Design the ring that keeps two taper roller bearings apart on the pinion shaft of a wheel drive. The bearings stand back to back, and a nut clamps their inner rings against this part, so its length sets their preload.

- Shaft: 25.01 mm.
- Distance between the inner rings: 28 mm nominal; the exact figure varies with each set of bearings and housing.
- Faces of the inner rings: 25 to about 32 mm in diameter. The roller cages start at about 36 mm and must not be touched.
- Clamping force: up to 20 kN.
- Runs in gear oil.
- 300 a year.

The part is a plain sleeve in pure compression, turned from C45 tube. What matters is that its ends are square and its length is right, and a lathe gives both. Each one can be faced to the length that its bearing set needs.

The 31 mm outside stays on the inner rings' faces and well clear of the cages. The 25.1 mm bore slides over the shaft with 0.09 mm of play, so it stays centred without needing a press. All edges have 0.5 mm chamfers, so no burr holds a ring off its seat.

That leaves faces of 26.1 to 30 mm, or 172 mm². At 20 kN they bear 116 MPa, which C45 takes without hardening.

The model, in FreeCAD:

```python
"""Pinion spacer. Its length sets the preload of the pinion's bearings."""

import FreeCAD as App
import Part
from FreeCAD import Vector

T30205 = (25, 52, 16.25, 15, 13)
PINION_GAP = 28

outside = 31
bore = T30205[0] + 0.1
length = PINION_GAP
chamfer = 0.5

tube = Part.makeCylinder(outside / 2, length).cut(Part.makeCylinder(bore / 2, length))
rims = [e for e in tube.Edges if isinstance(e.Curve, Part.Circle)]
tube = tube.makeChamfer(chamfer, rims)

result = tube
Part.show(result)
```
